- Foot of a forklift mast: two lift rams stand on it and it ties the mast's fixed rails together.
- Datum: x from the centre plane; y = 0 at the rails' back faces, +y toward the forks; z = 0 at the top of the frame's base plate, which lies under the whole area.
- Fixed rails: back faces 44 mm wide, from x = 251 to 295 on each side.
- Rams: at x = -268 and 268, y = -72, each with an M20 stud 22 mm long.
- Height sensor: M8 stud, 14 mm long, at x = -20, y = -82.
- A moving rail on each side, x = 203 to 247, has its back face at y = 0 and comes down to z = 15. A tie between them comes down to z = 30.
- Each ram presses down with up to 23 kN.
- 150 a year.

Hung from the rails alone, this plate would be in trouble. A force of 23 kN at 72 mm on a strip about 49 x 25 mm gives 324 MPa, close to the yield of S355. So the plate lies on the base, which takes the rams in compression, and the welds to the rails mainly hold things in line.

- **Thickness:** 25 mm. It takes the full 22 mm of the M20 studs without their touching the base, and leaves 5 mm under the moving tie.
- **Front edge:** it meets the fixed rails at y = 0. Between them it steps back 4 mm, because the moving rails come down 10 mm below its top.
- **Width:** 600 mm in one piece, so both ram threads and the rail spacing come from one laser-cut blank.
- **Sensor:** its M8 thread is in the same plate.

CAD program (CadQuery, mm):

```python
"""Ram seat. The brief's y = 0, at the rails' back faces, is y = MAST_BACK = 1050 here; x and z are as in the brief."""

import cadquery as cq

RAIL_W = 140
STAGE_STEP = 48
MAST_X, MAST_Y = 295, 1120
MAST_BACK = MAST_Y - RAIL_W / 2
MIDDLE_X = MAST_X - STAGE_STEP
RAM = (268, 978)
RAM_SEAT_T = 25
SIDES = (-1, 1)


def both(half):
    """An outline that is symmetric about u = 0, from its half at u > 0."""
    return [*half, *[(-u, v) for u, v in half[::-1]]]


RAMS = [(s * RAM[0], RAM[1]) for s in SIDES]
DRAW_WIRE = (-20, 968)


def make_ram_seat():
    return (
        cq.Workplane("XY")
        .polyline(both([(MAST_X + 5, 952), (MAST_X + 5, MAST_BACK), (MIDDLE_X + 4, MAST_BACK), (MIDDLE_X + 4, MAST_BACK - 4)]))
        .close()
        .extrude(RAM_SEAT_T)
        .edges("|Z")
        .edges("<Y")
        .fillet(8)
        .faces(">Z")
        .workplane(origin=(0, 0, 0))
        .pushPoints(RAMS)
        .hole(20)
        .faces(">Z")
        .workplane(origin=(0, 0, 0))
        .pushPoints([DRAW_WIRE])
        .hole(8)
    )


result = make_ram_seat()
```
